- Seals a plastic spray manifold to a steel pad on a wet chamber.
- Both faces are flat and are pulled into contact by M4 screws.
- Datum: the middle of a row of eight 13 mm ports, 22 mm apart.
- The pad has one closed groove round the whole row: 3 mm wide, 1.6 mm deep, its midline 19 × 173 mm with 9 mm corner radii.
- It holds back splashed deionized water and nitrogen at up to 80 °C, at almost no pressure.
- It must not shed particles, and must come out for service.
- 240 a year.

One endless band round all eight ports has no joint to leak. FKM stands hot gas and clean water. A band this flat can be cut from sheet, so it needs no rubber mould.

- The section is 2 × 2 mm. Closing the joint face to face presses it to 1.6 mm, a 20% squeeze that doesn't depend on screw torque.
- Rubber hardly changes volume, so the groove must keep spare room: 4 mm² in 4.8 mm² fills 83%. A band 2.5 mm wide would need 5 mm² and hold the faces apart.
- The outline is 21 × 175 mm outside and 17 × 171 mm inside. It follows the groove's midline with 0.5 mm free on each side, so the gasket drops in without stretching.

The part in CadQuery (millimetres):

```python
"""Manifold gasket. Drawn as cut; the joint closes face to face and squeezes it by a fifth."""

import cadquery as cq

GASKET = 2
GASKET_OFFSET = 3
PAD_PORT = 13
NOZZLES = [(0, 22 * (i - 3.5)) for i in range(8)]
DRAIN_CORNER = 6


def rounded_plate(size, reach, thickness):
    """A plate that reaches this far beyond ports of this overall size."""
    return (
        cq.Workplane("XY")
        .rect(size[0] + 2 * reach, size[1] + 2 * reach)
        .extrude(thickness)
        .edges("|Z")
        .fillet(DRAIN_CORNER + reach)
    )


def gasket_track(size, width, thickness):
    """A band that runs round ports of this overall size."""
    outer = rounded_plate(size, GASKET_OFFSET + width / 2, thickness)
    inner = rounded_plate(size, GASKET_OFFSET - width / 2, thickness)
    return outer.cut(inner)


def port_row(ports):
    return PAD_PORT, ports[-1][1] - ports[0][1] + PAD_PORT


size = port_row(NOZZLES)

result = gasket_track(size, GASKET, GASKET)
```
